A winglet is screwed to the end of our aircraft's left wing, and the wing's foam won't hold a thread. Please design the insert for the front screw.

Datum is the tip's leading edge: x aft along the tip chord, y up, z inward from the tip's flat face. The screw is a 2.2 × 9.5 tapping screw, square to the face at x = 21, y = 1.5, and passes through a 3 mm winglet first. The wing's upper skin is at y = 8.3, 9.6 and 10.5 for x = 15, 21 and 27, and rises 1.5, 1.2 and 0.9 mm there over the first 9 mm inward. The lower skin is at about y = −4.3. Film is ironed over both. The foam is a rigid one, five times as dense as hot-wire foam, and is solid for 14 mm inward. A knock can bring 15 N across the screw. We need 20 a year.

The screw needs something tough to bite into, and the insert must follow a curved skin. Sintered PA12 does both, and at 20 a year it needs no tool.

Of the 9.5 mm screw, 6.5 mm enters the wing. The block is 8.9 mm deep, so the point stays inside it, and some 5 mm of solid foam is left behind. Along the chord it is 12 mm. A 15 N knock that way bears on 8.9 × 12 mm of foam at 0.14 MPa on average. It comes in at the outer end, 4.5 mm from the block's middle, so the pressure there is up to 0.14 × (1 + 6 × 4.5 / 8.9) = 0.6 MPa. Rigid foam of 100 kg/m³ or more stands about 1 MPa, so it holds. Glue on the sides takes an upward knock.

Top and bottom follow the wing's skins, 0.2 mm under each, so that the film lies smooth over them. The outer face sits 0.1 mm inside the tip, which lets the winglet seat on the wing. The inner corners have a 3 mm radius to suit a routed notch. The pilot hole is 1.7 mm and goes right through.

CAD program (build123d, mm):

```python
"""Left front tip block, in its place on the aircraft: x runs to the left tip, y aft from the nose, z up from the keels.

The brief's datum, the tip's leading edge, is at (600, 336, 24); the tip chord runs aft from it, turned 4 degrees outward.
"""

from functools import cache
from math import atan2, cos, degrees, radians, sin, tan
from build123d import *

LEFT = 1
PLAY = 0.2  # in routed pockets and bores that are glued
ROOT_X, ROOT_CHORD, CHORD_Z = 25, 300, 30
TIP_X, TIP_Y, TIP_CHORD, TOE_IN = 600, 336, 151, 4
WASHOUT = 6  # the tip's leading edge lies so much lower than the root's
UPPER_FOIL = [(0, 0), (0, 3.5), (15, 13.1), (50, 6.6)]  # control points, in per cent of the chord
LOWER_FOIL = [(0, 0), (0, -3.8), (15, -4.6), (60, -4.2), (100, 0)]
TIP_SLIM = 0.92  # the tip's upper curve is flatter than the root's
EDGE_T = 3  # the trailing edge is as thick as the elevon
LAND, LAND_SLOPE, REFLEX = 14, 4, 0.15  # the flat for the hinge tape, and the share of the chord that blends into it
TIP_REAR = (TIP_X + TIP_CHORD * sin(radians(TOE_IN)), TIP_Y + TIP_CHORD * cos(radians(TOE_IN)))
HINGE_SWEEP = degrees(atan2(TIP_REAR[1] - ROOT_CHORD, TIP_REAR[0] - ROOT_X))
TIP_BLOCK, TIP_BLOCK_R = (12, 9), 3  # along the chord and the span
WINGLET_SCREWS = [(21, 1.5), (108, 6)]
TAPPING_PILOT = 1.7


def at_tip(side, along=0, up=0, out=0):
    """On the tip's face: x aft along its chord, y up, z toward the left."""
    return Pos(side * TIP_X, TIP_Y, CHORD_Z - WASHOUT) * Rot(0, 0, -side * TOE_IN) * Plane.YZ.location * Pos(along, up, side * out)


def foil_curves(tip):
    """Control points of the reflexed section's lower and upper curve, aft of and above its leading edge."""
    chord, drop, toe, slim = (TIP_CHORD, WASHOUT, TOE_IN, TIP_SLIM) if tip else (ROOT_CHORD, 0, 0, 1)
    slope = tan(radians(LAND_SLOPE)) * cos(radians(HINGE_SWEEP + toe))
    lower, upper = ([(s * chord / 100, (h * k * chord + s * drop) / 100) for s, h in points] for points, k in ((LOWER_FOIL, 1), (UPPER_FOIL, slim)))
    return lower, upper + [(chord - ahead, drop + EDGE_T + ahead * slope) for ahead in (REFLEX * chord, LAND)]


def foil_plane(tip):
    return Plane(at_tip(LEFT)) if tip else Plane(Pos(ROOT_X, 0, CHORD_Z) * Plane.YZ.location)


@cache
def foil(tip=False):
    lower, upper = foil_curves(tip)
    with BuildLine() as back:
        Bezier(*upper)
        Polyline(upper[-1], (lower[-1][0], lower[-1][1] + EDGE_T), lower[-1])
    with BuildLine() as belly:
        Bezier(*lower)
    return Face(Wire(back.edges() + belly.edges()))


@cache
def wing_skin():
    with BuildPart() as skin:
        loft([foil_plane(tip) * foil(tip) for tip in (False, True)], ruled=True)
    return skin.part


def tip_notch(rear, play=0):
    """A tip block in plan, running on past the tip."""
    with BuildSketch(Plane.XY.offset(-at_tip(LEFT).position.Z)) as notch:
        with Locations(Pos(at_tip(LEFT, WINGLET_SCREWS[rear][0]).position) * Rot(0, 0, -TOE_IN)):
            RectangleRounded(2 * (TIP_BLOCK[1] + play), TIP_BLOCK[0] + 2 * play, TIP_BLOCK_R + play)
    return notch.face()


@cache
def tip_block(rear):
    """Fills a notch in the solid tip, just under both skins, and takes a winglet screw."""
    skin, outline = wing_skin(), tip_notch(rear)
    with BuildPart() as block:
        extrude(outline, amount=2 * CHORD_Z, dir=(0, 0, 1))
        split(bisect_by=Plane(at_tip(LEFT, out=-PLAY / 2)), keep=Keep.BOTTOM)
        for shift in (PLAY, -PLAY):
            add(skin.moved(Pos(0, 0, shift)), mode=Mode.INTERSECT)
        with Locations(at_tip(LEFT, *WINGLET_SCREWS[rear])):
            Hole(TAPPING_PILOT / 2, 2 * TIP_BLOCK[1])
    return block.part


result = tip_block(False)
```
